A drone's control antenna is a thin helix, 3 mm across and 15 mm long, on a 1.2 mm coaxial lead. It needs a cover that stands on an arm and survives grass and handling.

- The arm is a 20 mm square tube. Datum: a point on the middle of its top face; x runs outward.
- The antenna leans outward about 40° from upright, above the tube. Its lead leaves toward one side of the tube.
- The cover is held by one cable tie, 3.6 mm wide, round the tube at x = -9. No holes may be drilled in the tube.
- The hub's plate ends at x = -15. Propeller blades pass about 40 mm above the tube, so keep below 30 mm.
- The material must let 2.4 GHz through.
- 4,000 a year.

A saddle and a hollow stub in one moulding do the whole job. I use plain PA6: it lets the signal through, and without glass it bends under a knock where a filled grade would sooner snap.

The saddle is 26 mm long, 2 mm thick and as wide as the tube. The stub rises just outward of the datum, which leaves a flat land for the tie at x = -9. It tapers from a broad root to 6.4 mm near the tip and curves outward, so grass slides off it. The tip is rounded and stays below 20 mm.

The hollow is straight, leaning 41°, so that a single slide can form it from below. It narrows from 7.5 mm at the mouth to 3.16 mm at the end, where the helix is glued. The wide mouth lets the lead bend, and a 2 mm slot takes it out to the side, so the saddle does not pinch it against the tube.

CAD program (build123d, mm):

```python
"""Antenna saddle. Sits on top of a tube under a cable tie; its curved stub shields the receiver's antenna."""

from build123d import *

DRAFT = 1
TUBE = 20
SADDLE_L = 26
SADDLE_T = 2
SADDLE_EDGE = 1
STUB_X, STUB_ROOT_LEAN, STUB_BEND, STUB_TIP_R = 3, 25, 36, 2.4  # the stub curves outward along its arm
STUB_ROWS = [(18, 15), (26, 12), (34, 10.2), (43, 8.8), (52, 7.6), (61, 6.4)]  # lean, diameter
STUB_BORE_X, STUB_LEAN, STUB_MOUTH, STUB_SEAT, STUB_DEEP = 2, 41, 7.5, 12, 20  # its hollow
HELIX_D = 3
COAX_D = 1.2


def turned(profile):
    """A solid of revolution about z from (radius, z) points."""
    with BuildPart(mode=Mode.PRIVATE) as part:
        with BuildSketch(Plane.XZ):
            Polygon(*profile, align=None)
        revolve(axis=Axis.Z)
    return part.part


def inside_corners(part, where=lambda at: True):
    """The sharp hollow edges of a part whose middles lie where asked."""
    corners = []
    for edge in part.edges():
        at = edge @ 0.5
        normals = [face.normal_at(at) for face in part.faces() if where(at) and edge in face.edges()]
        if len(normals) == 2 and normals[0].get_angle(normals[1]) > 30 and part.is_inside(at + (normals[0] - normals[1]) * 0.03):
            corners.append(edge)
    return corners


STUB = Pos(STUB_BORE_X, 0, 0) * Rot(0, STUB_LEAN, 0)


def stub_room():
    """The hollow of the stub, open below, and a slot for the coaxial lead."""
    seat = HELIX_D / 2 + 0.08
    with BuildPart(mode=Mode.PRIVATE) as room:
        add(turned([(0, -STUB_MOUTH), (STUB_MOUTH / 2 + 0.3, -STUB_MOUTH), (STUB_MOUTH / 2, 0), (seat + 0.1, STUB_SEAT), (seat, STUB_DEEP), (0, STUB_DEEP)]))
        with BuildSketch(Plane.XY.offset(-SADDLE_T)):
            Rectangle(COAX_D + 0.8, TUBE / 2 + 1, align=(Align.CENTER, Align.MIN))
        extrude(amount=3 * SADDLE_T, taper=DRAFT)
    return room.part.moved(STUB)


bend = Pos(STUB_X, 0, 0) * Rot(0, STUB_ROOT_LEAN, 0) * Pos(STUB_BEND, 0, 0)
with BuildPart() as saddle:
    for lean, d in STUB_ROWS:
        with BuildSketch(Plane(bend * Rot(0, lean - STUB_ROOT_LEAN, 0) * Pos(-STUB_BEND, 0, 0))):
            Circle(d / 2)
    loft()
    fillet(saddle.faces().filter_by(GeomType.PLANE).sort_by(Axis.Z)[-1].edges(), STUB_TIP_R)
    for way in (1, -1):
        with BuildSketch(Plane.XZ):
            RectangleRounded(SADDLE_L, 2 * SADDLE_T, SADDLE_EDGE)
        extrude(amount=way * TUBE / 2, taper=DRAFT)
    fillet(saddle.faces().filter_by(Axis.Y).edges(), 0.7)
    split(bisect_by=Plane.XY)
    fillet(inside_corners(saddle.part), SADDLE_EDGE)
    add(stub_room(), mode=Mode.SUBTRACT)

result = saddle.part
```
